Thumb and finger set the gap of a small clamp with this wheel, pinching it from both sides.

- It goes on the end of a steel sleeve, 5.1 mm long, with a knurl on a 5.4 mm diameter and crests 5.7 mm across. The sleeve is pushed in from the side of the frame's wall. The joint must carry the finger torque, from about 20 N at the rim, and hold the sleeve captive.
- An M4 stud may come out of the sleeve's end by 0.6 mm, so that end stays open.
- Measured from the wall along the axis, a padlock eye begins 6.8 mm away at the wheel's lower edge. In use the wheel moves up to 1.4 mm off the wall.
- The frame lies 5.5 mm below the axis. A cover closes over the wheel with 11.8 mm between its walls. Above the wheel's outer end its inside comes within 5.2 mm of the axis.
- Indoors, −40 to 100 °C. Quantity: 60,000 a year.

The cover, 5.2 mm from the axis, limits the radius, so I take a 10 mm wheel with 0.2 mm of clearance there and 0.5 mm over the frame. Lengthwise 6.8 − 1.4 = 5.4 mm is free, and a 5.1 mm wheel covers the whole knurl and ends flush with the sleeve.

It is moulded in PA6, which yields to the knurl without cracking. The bore is 5.3 mm: 0.1 mm under the knurl's seat and 0.4 mm under its crests, so the crests cut their own grooves and carry the torque. A cone at the wall side leads the sleeve in. The bore runs right through, for the stud.

Twelve flutes, cut 0.55 mm into the rim by 1.5 mm circles, give the fingertips hold. They still leave about 1.6 mm of nylon outside the knurl's crests. Flutes and bore lie along the tool's pull, so the mould needs no slide. The outer rim is bevelled, toward the padlock eye.

The part in build123d (millimetres):

```python
"""Thumbwheel, about its axis. z = 0 is its face toward the wall, not the wall itself; z runs toward the padlock eye."""

from build123d import *

DRAFT = 0.6
KNURL_D, KNURL_GRIP = 5.4, 0.1  # the sleeve's knurl at its seat, and how much smaller the bore is; the crests are 5.7 across
WHEEL_D = 10
WHEEL_L = 5.1
FLUTES = 12
FLUTE_D = 1.5
UP = (Align.CENTER, Align.CENTER, Align.MIN)
KNURL_L = WHEEL_L  # the sleeve is pressed in flush, and the stud's tip passes out through it

with BuildPart() as wheel:
    with BuildSketch():
        Circle(WHEEL_D / 2)
        with PolarLocations(WHEEL_D / 2 + 0.2, FLUTES, 180 / FLUTES):
            Circle(FLUTE_D / 2, mode=Mode.SUBTRACT)
    extrude(amount=WHEEL_L, taper=DRAFT)
    with BuildSketch(Plane.XZ), Locations((WHEEL_D / 2, WHEEL_L)):
        Rectangle(0.8, 0.8, rotation=45)
    revolve(axis=Axis.Z, mode=Mode.SUBTRACT)
    Cylinder((KNURL_D - KNURL_GRIP) / 2, KNURL_L, align=UP, mode=Mode.SUBTRACT)
    Cone(KNURL_D / 2 + 0.25, KNURL_D / 2 - 0.25, 0.5, align=UP, mode=Mode.SUBTRACT)

result = wheel.part
```
